- Job: close the open end of a main beam on a bridge maintenance platform, for good, against rain, road salt and nesting insects.
- Mates with: a square-sawn box tube of aluminium 6061-T6, 76 mm wide and 203 mm high outside, wall 4.8 mm.
- The tube has its own vent hole, so the closure need not breathe.
- Nothing may stick out past the tube's four sides, because other members lie against them. Lengthwise there is 20 mm of room.
- Load: knocks from boots and tools only.
- Number: 36 a year.

The end has to stay shut for the life of the beam, so I weld a plate on. A push-in plastic plug would work loose and let salt water in. The plate is laser-cut from 3 mm 5052-H32, which welds readily to the 6061 tube and can be melted onto its 4.8 mm wall without a heavy weld.

It measures 76 x 203 mm, exactly the tube's outline. It therefore lies on the sawn end, needs no fitting inside the bore, and leaves all four sides flush. The weld runs along the outer edge, where the torch reaches all round. Its bead stands proud of the tube's sides, where other members must lie, so it is ground flush with them, and any pore that the grinding opens is welded up and ground again. There are no holes or bends: the tube is vented elsewhere, and a flat blank can go on either way round.

The model, in CadQuery:

```python
"""Beam cap."""

import cadquery as cq

TUBE = 76
BEAM_H = 203
SHEET = 3

w = TUBE
h = BEAM_H
thickness = SHEET

result = cq.Workplane("XY").rect(w, h).extrude(thickness)
```
